A satellite receiver with a compass has to stand clear above a drone's plastic roof, with its underside 88 mm over the roof's outer face, away from the heavy currents below. The receiver weighs 70 g and has a central M8 × 1 thread 8 mm deep, from which a 2.5 mm lead comes down; the roof is 2.2 mm thick with a 9 mm hole, and is gripped between a 4 mm nut above and a 2 mm washer and 4 mm nut below. Allow for a careless knock of 20 N on the receiver; 50 drones a year need one each.

The lead should stay out of the weather, so the support is a tube with the lead inside. Aluminium also leaves the compass undisturbed, which steel wouldn't.

It is 8 mm tube with a 4 mm bore, faced and threaded M8 × 1 at both ends. The length follows from the stack: 9 mm below the roof's outer face, 88 mm above it and 8 mm in the receiver make 105 mm. Under the roof, sheet, washer and nut take 8.2 of the 9 mm. The lower thread is 18 mm long, so the upper nut has 9 mm to run on.

A 20 N knock bends the thread's root just above the upper nut, 92 mm below the receiver's middle: 20 × 92 / 26.7 mm³ = 69 MPa. 7075 bears several times that.

The part in build123d (millimetres):

```python
"""Mast; z runs up from its lower end, and the roof's outer face lies at z = 9."""

from build123d import *

ARM_Z = 650  # the arms' axes over the floor
LEAD_IN = 0.5
RIDGE_Z = 96
MAST_D = 8
MAST_BORE = 4
MAST_THREAD = (18, 8)
MAST_BELOW = 9
HEIGHT = 850
PUCK_H = 16
MAST_L = HEIGHT - PUCK_H + MAST_THREAD[1] - (ARM_Z + RIDGE_Z - MAST_BELOW)


def ring_profile(bore, outside, length, edge=LEAD_IN):
    a, b = bore / 2, outside / 2
    return [(a + edge, 0), (b - edge, 0), (b, edge), (b, length - edge), (b - edge, length), (a + edge, length), (a, length - edge), (a, edge)]


profile = ring_profile(MAST_BORE, MAST_D, MAST_L, 0.4)
axis = Axis.Z

with BuildPart() as part:
    with BuildSketch(Plane.XZ):
        Polygon(*(profile if axis == Axis.Z else [(x, r) for r, x in profile]), align=None)
    revolve(axis=axis)

result = part.part
```
